Four batteries stand in a row on the milled floor of a walking robot. They need something under them that stops them sliding and takes the shock of each step.

- Batteries: each 181 × 76 mm, together 181 × 306 mm and 19 kg, clamped down from above.
- Floor: flat metal with windows and 44 mm holes; screw heads are flush.
- Rails round the floor leave 185 × 310 mm, and stand 20 mm high.
- Belts below the floor are adjusted through its windows, so access must stay possible with the batteries out.
- The batteries are lifted in over the front rail.
- One a year, for dry indoor use.

A plain rubber sheet, 4 mm thick, grips both the floor and the cases. The load is small: windows and holes leave about half of the 181 × 300 mm on metal, 278 cm². There 19 kg makes 6.7 kPa, and even 2 kN from the clamp would add only 72 kPa, so the sheet won't squeeze out or sag far into the windows. It also leaves 16 mm of the rails standing above it to hold the batteries' feet.

It is as deep as a battery, 181 mm, which leaves 2 mm to the rails front and rear. At 300 mm it ends 3 mm inside the outer cases and 5 mm from the side rails, so it drops in without trimming.

I don't glue it. Whoever tensions the belts lifts it out. There are no holes to line up, and the 5 mm corner radii keep it from catching. One sheet is cut by laser, with no tool to make.

The part in build123d (millimetres):

```python
"""Battery mat."""

from build123d import *

BATTERY = (181, 76, 167)
MAT_T = 4


def polygon(points, radius=0):
    with BuildSketch() as sketch:
        with BuildLine():
            Polyline(*points, close=True)
        make_face()
        if radius:
            fillet(sketch.vertices(), radius)
    return sketch.sketch


def rectangle(x0, x1, y0, y1, radius=0):
    return polygon([(x0, y0), (x1, y0), (x1, y1), (x0, y1)], radius)


def prism(sketch, z0, z1, mode=Mode.ADD, plane=Plane.XY):
    extrude(plane.offset(min(z0, z1)) * sketch, amount=abs(z1 - z0), dir=plane.z_dir, mode=mode)


with BuildPart() as mat:
    prism(rectangle(-BATTERY[0] / 2, BATTERY[0] / 2, -150, 150, 5), 0, MAT_T)

result = mat.part
```
